- Carries all the switchgear of a wall cabinet. It is wired on a bench, then put in through the cabinet's front.
- Datum: the cabinet's centre; x right, y up, in mm.
- The plate goes on four M8 studs at (±152, 266) and (±152, -258), whose shoulders hold it 10 off the back wall.
- The way in is 354 wide, from y = -272.5 to 279.
- Wall bolts at (±180, ±280) need a socket spanner of 14 radius.
- M4 screws, driven from the front, hold:
  - rails: (±150, 204), (±112.5, -195)
  - ducts: (±140, 114), (±153, 68.5), (±153, -211.5)
  - contactors: (-93, -72.5), (-17, 2.5), (17, -72.5), (93, 2.5)
  - cable pillars: (0, 10), (0, -80)
- The devices weigh about 5 kg (estimate), and contactors knock as they close.
- Plate, rails and body must be joined electrically through their fixings.
- Indoors, 40 °C. We have no large press. 3,000 a year.

This is a flat panel with twenty holes, and without a large press laser cutting is the way to make it. Pre-galvanised sheet needs no coating afterwards, and its bare zinc lets the rails and studs make earth contact without masking.

At 350 x 548 mm it is nearly as large as the way in allows: 2 mm free at each side, 2.5 below and 1 above. To achieve that its middle lies 4 mm above the cabinet's. The corners are cut back on a 14 mm radius round the wall bolts, so a socket reaches them with the plate in place.

The sheet is 2 mm thick. An M4 thread cut straight into it would have fewer than three turns, so the sixteen device holes are 7.1 mm, for clinched threaded bushes. These also let every screw go in from the front. The stud holes are 9 mm, which gives an M8 stud 0.5 mm of play all round when a wired plate is lowered onto four at once.

CAD program (build123d, mm):

```python
"""Mounting plate."""

from build123d import *

WALL_HOLES = GridLocations(360, 560, 2, 2).locations
PLATE_T = 2
PLATE = (350, 548)
PLATE_Y = 4
BUSH = 7.1
PLATE_STUDS = [Pos(0, PLATE_Y) * at for at in GridLocations(304, 524, 2, 2)]
FUSE_Y = 204
FUSE_RAIL = 325
TERMINAL_Y = -195
TERMINAL_RAIL = 250
DUCT_W = 40
DUCT_L = 325
DUCT_Y = 114
SIDE_X, SIDE_Y = 153, DUCT_Y - (DUCT_W + DUCT_L) / 2 - 3  # upright ducts
DUCTS = [Pos(0, DUCT_Y)] + [Pos(x, SIDE_Y) * Rot(Z=90) for x in (-SIDE_X, SIDE_X)]
DUCT_HOLES = GridLocations(280, 0, 2, 1).locations
RAIL_SCREWS = [Pos(s * (length / 2 - 12.5), y) for y, length in ((FUSE_Y, FUSE_RAIL), (TERMINAL_Y, TERMINAL_RAIL)) for s in (-1, 1)]
DUCT_SCREWS = [duct * hole for duct in DUCTS for hole in DUCT_HOLES]
SWITCH_Y = -35
SPACING = 110
SCREW_Y = 45
ENDS = [Rot(), Rot(Z=180)]
FOOT_SCREWS, DECK_SCREWS, ROOF_SCREWS = ([end * Pos(*at) for end in ENDS] for at in ((38, 37.5), (37, 25.5), (36.7, 11)))
CONTACTORS = [Pos(s * SPACING / 2, SWITCH_Y) for s in (-1, 1)]  # mains, generator
PLATE_SCREWS = RAIL_SCREWS + DUCT_SCREWS + [k * foot for k in CONTACTORS for foot in FOOT_SCREWS]
PILLARS = [Pos(0, SWITCH_Y) * end * Pos(0, -SCREW_Y) for end in ENDS]
CUT = Mode.SUBTRACT

with BuildPart() as plate:
    with BuildSketch():
        with Locations((0, PLATE_Y)):
            Rectangle(*PLATE)
        with Locations(WALL_HOLES):  # room for a socket spanner on the wall bolts
            Circle(14, mode=CUT)
    extrude(amount=-PLATE_T)
    with Locations(PLATE_STUDS):
        Hole(9 / 2)
    with Locations(PLATE_SCREWS + PILLARS):
        Hole(BUSH / 2)

result = plate.part
```
